A steel sleeve slides over the end of a busbar casing, and its end edge needs something to seal against. The casing is 113 x 146 mm overall. At each corner is a lip 7 mm wide and 9.5 mm high with 3 mm outer radii; between the lips the sides lie 51.5 mm, and the top and bottom 63.5 mm, from the centre. Four tabs under the lips, 56 mm from the centre sideways, reach in to 60.3 mm from the middle height and stop whatever slides along. The sleeve's mouth is 117 x 148 mm inside and 119.4 mm wide outside, with laps up to 153 mm high. Its edge presses a 3 mm foam ring with some 30 N. Protection is IP55, and 40,000 a year are wanted.

What the sleeve needs is a flat flange all round a casing that isn't flat. I mould a 3 mm band, 123 x 157 mm, whose inside follows the casing's lips and hollows with 0.25 mm to spare, but only 0.1 mm at the top and bottom between the lips, which locate it. Sealant fills the gap. The parts that fill the hollows beside the lips also meet the four tabs, so the band can't be pushed back along the casing.

The band stands 1.8 mm outside the sleeve's sides and about 2 mm outside its laps, so the whole edge lands on foam. A spigot, 116.2 x 147.2 mm and 10 mm long, enters the mouth with 0.4 mm a side and centres it. It is made as four separate walls, because the casing's lips leave no room at the corners; the side walls are only 1.35 mm thick for the same reason. PC-ABS is stiff enough for 30 N, and the shape draws straight from a two-part mould.

The model, in FreeCAD:

```python
"""Collar. A band that hugs the casing, with a spigot of four walls that enters the sleeve's mouth.

The casing's centre line is the z axis, with its width along x and its height along y.
The foam lies on the band's face at z = 0, and the spigot points along +z.
"""

import math

import FreeCAD as App
import Part
from FreeCAD import Vector

HEIGHT, DEPTH, SHEET = 146, 113, 1
LIP_H, LIP_OUT, LIP_R = 9.5, 5, 3
SIDE_Y, FLOOR_Z = DEPTH / 2 - LIP_OUT, HEIGHT / 2 - LIP_H
DUCT_Y = SIDE_Y - SHEET
PLAY = 0.2
DEEP_DRAFT = 0.5
WALL = 2.2
COVER_T = 1.2
BLOCK_Y, BLOCK_Z = DEPTH / 2 + 2 + COVER_T, HEIGHT / 2 + 1 + COVER_T
COLLAR, COLLAR_R, COLLAR_T, SPIGOT_L = (123, 157), 6, 3, 10
SPIGOT = [2 * (s - COVER_T - 2 * PLAY) for s in (BLOCK_Y, BLOCK_Z)]


def boss(places, size, z0, z1, taper):
    """Returns a block at each place, of that size at z0 and narrowing toward z1."""
    x, y = size[0] / 2, size[1] / 2
    inset = (z1 - z0) * math.tan(math.radians(taper))
    # a wedge narrows along y, so it is stood up along z
    block = Part.makeWedge(-x, z0, -y, -y + inset, -x + inset, x, z1, y, y - inset, x - inset)
    block = block.rotated(Vector(0, 0, 0), Vector(1, 0, 0), 90)
    return [block.translated(Vector(px, py, 0)) for px, py in places]


def pair(x, y=0):
    return [(-x, y), (x, y)]


def slab(width, length, x=0, y=0):
    """A plate as thick as the collar, centred on x, y, with its top at z = 0."""
    return Part.makeBox(width, length, COLLAR_T, Vector(x - width / 2, y - length / 2, -COLLAR_T))


def uprights(shape, y):
    """The slab's vertical edges at that distance from the middle."""
    return [
        e for e in shape.Edges
        if abs(e.CenterOfMass.z + COLLAR_T / 2) < 1e-4 and abs(abs(e.CenterOfMass.y) - y) < 1e-4
    ]


gap = 0.25  # filled with sealant
trough, recess, cheek = 2 * (DUCT_Y - SHEET - gap), 2 * (FLOOR_Z - gap), (SPIGOT[0] - DEPTH) / 2 - gap

casing = slab(DEPTH + 2 * gap, HEIGHT + 2 * gap)
tongue = 2 * (LIP_H + gap) - PLAY
for s in (-1, 1):
    casing = casing.cut(slab(trough, tongue, 0, s * (HEIGHT / 2 + gap)))  # tongues locate on the casing's top and bottom
for x, y in pair(DEPTH / 2 + gap):
    casing = casing.cut(slab(2 * LIP_OUT, recess, x, y))
casing = casing.makeFillet(LIP_R + gap, uprights(casing, HEIGHT / 2 + gap))
casing = casing.makeFillet(1, uprights(casing, HEIGHT / 2 + gap - tongue / 2))

collar = slab(*COLLAR)
collar = collar.makeFillet(COLLAR_R, uprights(collar, COLLAR[1] / 2))
collar = collar.cut(casing)

walls = boss([(0, s * (SPIGOT[1] - WALL) / 2) for s in (-1, 1)], (trough, WALL), 0, SPIGOT_L, taper=DEEP_DRAFT)
walls += boss(pair((SPIGOT[0] - cheek) / 2), (cheek, HEIGHT - 2 * LIP_R), 0, SPIGOT_L, taper=DEEP_DRAFT)
walls += boss([(0, s * (FLOOR_Z + gap + 4)) for s in (-1, 1)], (WALL, 8), 0, SPIGOT_L, taper=DEEP_DRAFT)

result = collar.multiFuse(walls).removeSplitter()
Part.show(result)
```
